The centre of a robot's elbow hub needs a bright closure that a fitter can take out without undoing screws. A grease plug lies behind it.

The closure sits in a rubber ring that is already fixed in the hub. With the floor of the hub's recess, 150 mm wide and 9 mm deep, as datum, the ring reaches from 8 mm below to 1 mm above. Its bore is 74.7 mm and its outside 110.5 mm. Outside the rubber a metal ring stands 3 mm above the datum.

The closure must not sink in when someone leans on it, must stay put as the arm swings, and must come out with a flat blade. It faces welding spatter and is wiped often. 300 are needed a year.

Friction in the rubber can hold this piece, since only its own weight and the arm's motion pull on it. A 75 mm spigot is 0.3 mm larger than the bore and fills its full 9 mm length; a 1 mm chamfer leads it in.

An 80 mm shoulder rests on top of the rubber and stops the disc when someone leans on it. Above it stands an 85 mm rim. Between rim and rubber this leaves a groove 1.5 mm high and 2.5 mm deep, where a blade can lift the disc.

I turn it from a slice of 6061-T6 bar and leave it bright, with a smooth surface that wipes clean. It is solid, 12.5 mm thick: hollowing the back would add a cut and save little.

The model, in CadQuery:

```python
"""Elbow disc."""

import cadquery as cq

LEAD_IN = 0.5
DISC_D, DISC_SPIGOT = 85, 75

result = (
    cq.Workplane("XY", origin=(0, 0, -8))
    .circle(DISC_SPIGOT / 2)
    .extrude(9)
    .faces(">Z")
    .workplane()
    .circle((DISC_D - 5) / 2)
    .extrude(1.5)
    .faces(">Z")
    .workplane()
    .circle(DISC_D / 2)
    .extrude(2)
    .faces("<Z")
    .edges()
    .chamfer(1)
    .faces(">Z")
    .edges()
    .chamfer(LEAD_IN)
)
```
